Please design the block that ends the bend of a prosthetic knee at 130°. For sockets that are tilted further, a fitter must be able to reset the same piece to end it at 119°. Datum: knee axis, x forward, z up the shin.

It rests on four flat ribs of the shin frame at x = 27, from z = -32.5 to -16: two from y = ±4 to ±11, and two from y = ±16.5 to the side walls, with M3 threads at y = ±20, z = -24.5. Tools reach it only from behind. A shelf lies above at z = -16, and the side walls are 51 mm apart.

The knee's heel strikes it with a flat that lies 12 mm from the knee axis, ends 33.5 mm from its nearest point to that axis, is 29 mm wide and has a 12.2 mm slot in its middle. At 130° that flat faces forward and 11° up; at 119° it faces straight forward. Take 110 N m about the knee, in quiet daily use. 1,500 a year.

At 119° the heel's flat stands upright at x = 12, which is 27 - 12 = 15 mm from the ribs. So the block is 15 mm high: laid on its underside, its top becomes the second stop. In the first setting its rear face slopes 11° to meet the flat squarely, and the block is 8.6 mm thick at the bottom and 11.5 at the top.

Each setting has its own pair of holes, at right angles. All lie at y = ±20, outside the heel's 29 mm, so the heel never strikes a screw. The block is 49 mm wide to hold them.

The heel touches about 220 mm² at a mean lever of 27 mm, but only 175 mm² at 25 mm in the second setting: 110,000 / 25 / 175 = 25 MPa. The block's foot is then only 7.6 mm high between its rounded edges: if the two inner ribs took the whole load, they would press on it with 110,000 / 25 / (2 x 7 x 7.6) = 41 MPa. Acetal, which yields in compression near 100 MPa, bears both, and is quieter than metal. The block is milled, as a moulding this thick would sink and hold voids.

The model, in build123d:

```python
"""Flexion stop. Turned a quarter onto its other holes, it ends the bend at 119 degrees, for a socket that is aligned further. With the knee straight, both screws are reached from behind. The origin lies on the ribs' face, midway between their threads: at x = 27, z = -24.5 from the knee axis."""

import math
from build123d import *

FULL_BEND = 130
HUB_R = 12
FLANK = 241
RIB_X = 27
STOP_Z, STOP_H, STOP_W, STOP_SCREW, STOP_SEAT, STOP_CROSS = -24.5, 15, 24.5, 20, 8.5, 5


def polar(r, angle):
    return r * math.cos(math.radians(angle)), r * math.sin(math.radians(angle))


def turned(profile):
    """A piece turned about z from its half section, as (radius, z)."""
    with BuildPart() as piece:
        with BuildSketch(Plane.XZ):
            with BuildLine():
                Polyline(*profile, close=True)
            make_face()
        revolve(axis=Axis.Z)
    return piece.part


def bored(at, along, d, length, mouths=(0, 0)):
    """A plain bore, with a lead-in at either end."""
    r, (a, b) = d / 2, mouths
    near, far = [(r + a, 0), (r, a)] if a else [(r, 0)], [(r, length - b), (r + b, length)] if b else [(r, length)]
    return turned([(0, 0), *near, *far, (0, length)]).moved(Location(Plane(origin=at, z_dir=along)))


def stop_profile():
    """From the ribs; at full bend the heel's flat lies on the sloping face."""
    c, s = polar(1, FLANK + FULL_BEND)
    with BuildSketch() as side:
        Polygon((0, -STOP_H / 2), (0, STOP_H / 2), *[((HUB_R - (STOP_Z + z) * s) / c - RIB_X, z) for z in (STOP_H / 2, -STOP_H / 2)], align=None)
        fillet(side.vertices(), 0.5)
    return side.sketch


with BuildPart() as stop:
    with BuildSketch(Plane.XZ):
        add(stop_profile())
    extrude(amount=STOP_W, both=True)
    for y in (STOP_SCREW, -STOP_SCREW):
        for foot, along in ((Vector(0, y, 0), Vector(-1, 0, 0)), (Vector(-STOP_CROSS, y, -STOP_H / 2), Vector(0, 0, 1))):
            add([bored(foot, along, 3.4, STOP_H), bored(foot + along * STOP_SEAT, along, 6, STOP_H)], mode=Mode.SUBTRACT)

result = stop.part
```
